Under a robot's wrist a vertical shaft turns the tool by 90°, and this part couples the two so that the tool can be changed quickly. The shaft is 14 mm across; take its lower end as datum. It has a flat 6 mm from its axis, 6.4 mm high, centred 10 mm up. The wrist's underside is 30 mm up. The tool has a flat top with two M5 threads, 11 mm deep, 18 mm either side of the axis. At one end face a suction tee needs two M3 threads, 7 mm off centre, 5 and 14 mm up. A fitting nearby limits the sweep to a 45 mm radius. Stops pull along the shaft with about 150 N, and the drive gives up to 1.4 N m. The robots take 400 a year.

For a quick change, one screw should clamp the round shaft and also keep the tool from slipping off. I use an extruded 6063-T6 section, 26 x 32 mm, sawn to 84 mm; its corners sweep 44 mm.

A 14 mm bore takes the shaft from above over 20 mm. Below it a hollow, 15 x 5 mm, runs the whole length, and a 1.6 mm slit opens the rail from the top down to it. The two halves then hang on thin side walls, 3 mm at the outer groove, which give when the M5 screw is tightened.

That screw crosses 8.7 mm from the axis. Its edge passes 0.2 mm outside the flat but inside the shaft's full radius, so the tool can neither drop nor turn far even if the clamp slackens.

The tool's two screws go down through 9.5 mm counterbores, and their heads rest on the hollow's 7 mm floor. The M3 holes for the tee are tapped in one end. Slitting comes last, after boring.

The part in CadQuery (millimetres):

```python
"""Tool rail. Slit down to its hollow, so that one screw clamps it on the shaft. z is from the rail's underside, 12 mm below the shaft's lower end."""

import math
import cadquery as cq

LEAD_IN = 0.5
SLIT = 1.6
POINT = 140  # the drills' point angle
COARSE = {3: 0.5, 4: 0.7, 5: 0.8, 6: 1, 8: 1.25, 10: 1.5, 12: 1.75, 16: 2}
CLEAR = {3: 3.4, 4: 4.5, 5: 5.5, 6: 6.6, 8: 9, 10: 11, 16: 17}
SEAT = {4: 8, 5: 9.5, 6: 11, 8: 14}  # counterbores for ISO 4762
JOURNAL_D = 14
TOOL_Z = 366
RAIL_TOP = 398
TOOL_HALF = 13
TOOL_LENGTH = 84
TOOL_SCREWS = (-18, 18)
TOOL_CLAMP_Z = 388
TOOL_CLAMP_Y = 8.7
TOOL_CLAMP_SEAT = 5
HOLLOW_HALF = 7.5
HOLLOW_Z = (7, 12)
TEE_SCREWS = [(-7, 17), (-7, 26)]


def tapped(at, d, depth):
    """A blind thread along +y, drilled three pitches deeper."""
    pitch = COARSE[d]
    core = round(d - pitch + 0.01, 1) / 2
    floor = depth + 3 * pitch
    tip = core * math.tan(math.radians(90 - POINT / 2))
    return (
        cq.Workplane("XY", origin=at)
        .polyline([(0, 0), (d / 2, 0), (d / 2, depth), (core, depth), (core, floor), (0, floor + tip)])
        .close()
        .revolve(360, (0, 0, 0), (0, 1, 0))
    )


def mirrored(half):
    """An outline from its right half."""
    return half + [(-u, v) for u, v in reversed(half)]


def tool_rail_section():
    h, w = RAIL_TOP - TOOL_Z, TOOL_HALF
    return mirrored([(w - 3, 0), (w, 3), (w, 7), (w - 2.5, 8), (w - 2.5, 10), (w, 11), (w, 14), (w - 1.5, 15), (w, 16), (w, h - 4), (w - 4, h)])


h, w, screw = RAIL_TOP - TOOL_Z, TOOL_HALF, (TOOL_CLAMP_Y, TOOL_CLAMP_Z - TOOL_Z)

hollow = (
    cq.Workplane("XY", origin=(0, 0, HOLLOW_Z[0]))
    .box(2 * HOLLOW_HALF, TOOL_LENGTH, HOLLOW_Z[1] - HOLLOW_Z[0], centered=(True, True, False))
    .edges("|Y")
    .fillet(1.5)
)
slit = cq.Workplane("XY", origin=(0, 0, HOLLOW_Z[1] - 1)).box(
    SLIT, TOOL_LENGTH, h - HOLLOW_Z[1] + 1, centered=(True, True, False)
)

part = (
    cq.Workplane("XZ")
    .polyline(tool_rail_section())
    .close()
    .extrude(TOOL_LENGTH / 2, both=True)
    .cut(hollow)
    .cut(slit)
)

# the shaft's bore with its lead-in, and the screws beside it
part = (
    part.copyWorkplane(cq.Workplane("XY", origin=(0, 0, h)))
    .pushPoints([(0, 0)])
    .cskHole(JOURNAL_D, JOURNAL_D + 2 * LEAD_IN, 90, depth=h - HOLLOW_Z[1] + 0.5)
    .copyWorkplane(cq.Workplane("XY", origin=(0, 0, h)))
    .pushPoints([(0, y) for y in TOOL_SCREWS])
    .cboreHole(CLEAR[5], SEAT[5], h - HOLLOW_Z[0], depth=h)
)

# the clamp screw: clearance on one side of the slit, thread on the other
part = (
    part.copyWorkplane(cq.Workplane("YZ", origin=(w, 0, 0)))
    .pushPoints([screw])
    .cboreHole(CLEAR[5], SEAT[5], TOOL_CLAMP_SEAT, depth=w)
    .copyWorkplane(cq.Workplane("YZ"))
    .pushPoints([screw])
    .hole(5, depth=w)
)

for x, z in TEE_SCREWS:
    part = part.cut(tapped((x, -TOOL_LENGTH / 2, z), 3, 7))

result = part
```
